Customers fasten their load to this piece, which closes the front of an air cylinder's hollow rod. Datum: the shoulder behind the customer's thread, positive toward the cylinder.
- Customer's side: M16 x 1.5, 32 mm long, for a clevis and lock nut.
- Rod: a tube whose front end lies at 10, with a 19 mm end face. Inside it has a 16.4 mm pilot bore 5 deep, which a 0.3 mm chamfer opens to 17 mm at the end face, then M16 x 1 to 30 deep.
- The joint is tightened to 20 N m, about 7 kN. Anaerobic sealant, with activator on this piece, locks its thread and keeps the cylinder's air in the hollow rod. A 17 mm spanner must hold this piece, also when the clevis is fitted.
- Assembled rod and end piece pass together through a 20 mm bush.
- Push 1,963 N; end blows of 10 kN either way.
- Its front part always stays outside the seal, in workshop air. 3,000 a year.

The front of this piece is always out in the open and spanners would chip a plating, so it is stainless steel 303, which also turns freely. It is turned from both ends of a bar, and then two flats are milled.

The collar is 19 mm across, because it has to pass the 20 mm bush. Its flats are 17 mm apart and 8 mm long. The last 2 mm of the collar stay round, so it seats on the tube all the way round: 56 mm², or 125 MPa at 7 kN. A 10 kN blow toward the cylinder puts at least 175 MPa there, which needs a test.

Behind the collar a 16.36 mm pilot, 4 mm long, centres the piece in the tube, since a thread alone would not. Then come a short relief and 22 mm of M16 x 1.

The customer's thread ends in a 13.7 mm relief with a 0.8 mm radius. There a 10 kN blow gives 10,000 / 147 = 68 MPa.

CAD program (build123d, mm):

```python
"""Rod end."""

import math
from build123d import *

EDGE = 0.3  # broken edge
TIP_THREAD = 16
TIP_L = 32
TIP_EDGE = 1.5
TIP_RELIEF_D, TIP_RELIEF_L, TIP_RELIEF_R = 13.7, 4.5, 0.8
TIP_RAMP_L = (TIP_THREAD - TIP_RELIEF_D) / 2
COLLAR_D, COLLAR_L, FLATS, FLATS_L = 19, 10, 17, 8  # for a 17 mm spanner
PLUG_PILOT_D, PLUG_PILOT_L, PLUG_PLAY = 16.4, 4, 0.04  # centres it in the rod, and leaves the collar a seat of 56 mm2 that bears 125 MPa
PLUG_THREAD = 16
PLUG_L = 28
PLUG_RELIEF_D = 14.5
FINE_RELIEF_L = 2
FINE_EDGE = 0.8


def half_section(points, plane=Plane.XY):
    """A closed sketch through the points, to be revolved."""
    with BuildSketch(plane) as section:
        with BuildLine():
            Polyline(*points, close=True)
        make_face()
    return section.sketch


def groove(at, width, d_top, d_root):
    """Four points of a square groove in a half section; a negative width runs toward -X."""
    return [(at, d_top / 2), (at, d_root / 2), (at + width, d_root / 2), (at + width, d_top / 2)]


def spanner_flats(x, length, across, d):
    """Cuts two flats on a round of diameter d; a negative length runs toward -X."""
    with BuildSketch(Plane.YZ.offset(x)) as sides:
        with GridLocations(0, across + d, 1, 2):
            Rectangle(d, d)
    extrude(sides.sketch, length, mode=Mode.SUBTRACT)


def circles(part, d):
    """A turned piece's round edges of that diameter."""
    return part.edges().filter_by(GeomType.CIRCLE).filter_by(lambda edge: math.isclose(2 * edge.radius, d))


TIP_RELIEF = [(-TIP_RELIEF_L, TIP_THREAD / 2), (TIP_RAMP_L - TIP_RELIEF_L, TIP_RELIEF_D / 2), (0, TIP_RELIEF_D / 2)]

with BuildPart() as end:
    tip, collar, pilot, plug = TIP_THREAD / 2, COLLAR_D / 2, (PLUG_PILOT_D - PLUG_PLAY) / 2, PLUG_THREAD / 2
    relief = COLLAR_L + PLUG_PILOT_L
    revolve(half_section([
        (-TIP_L, 0), (-TIP_L, tip - TIP_EDGE), (TIP_EDGE - TIP_L, tip), *TIP_RELIEF,
        (0, collar - EDGE), (EDGE, collar), (COLLAR_L, collar), (COLLAR_L, pilot), (relief - FINE_EDGE, pilot),
        *groove(relief, FINE_RELIEF_L, PLUG_THREAD, PLUG_RELIEF_D), (COLLAR_L + PLUG_L - FINE_EDGE, plug),
        (COLLAR_L + PLUG_L, plug - FINE_EDGE), (COLLAR_L + PLUG_L, 0)]), Axis.X)
    fillet(circles(end, TIP_RELIEF_D), TIP_RELIEF_R)
    spanner_flats(0, FLATS_L, FLATS, COLLAR_D)

result = end.part
```
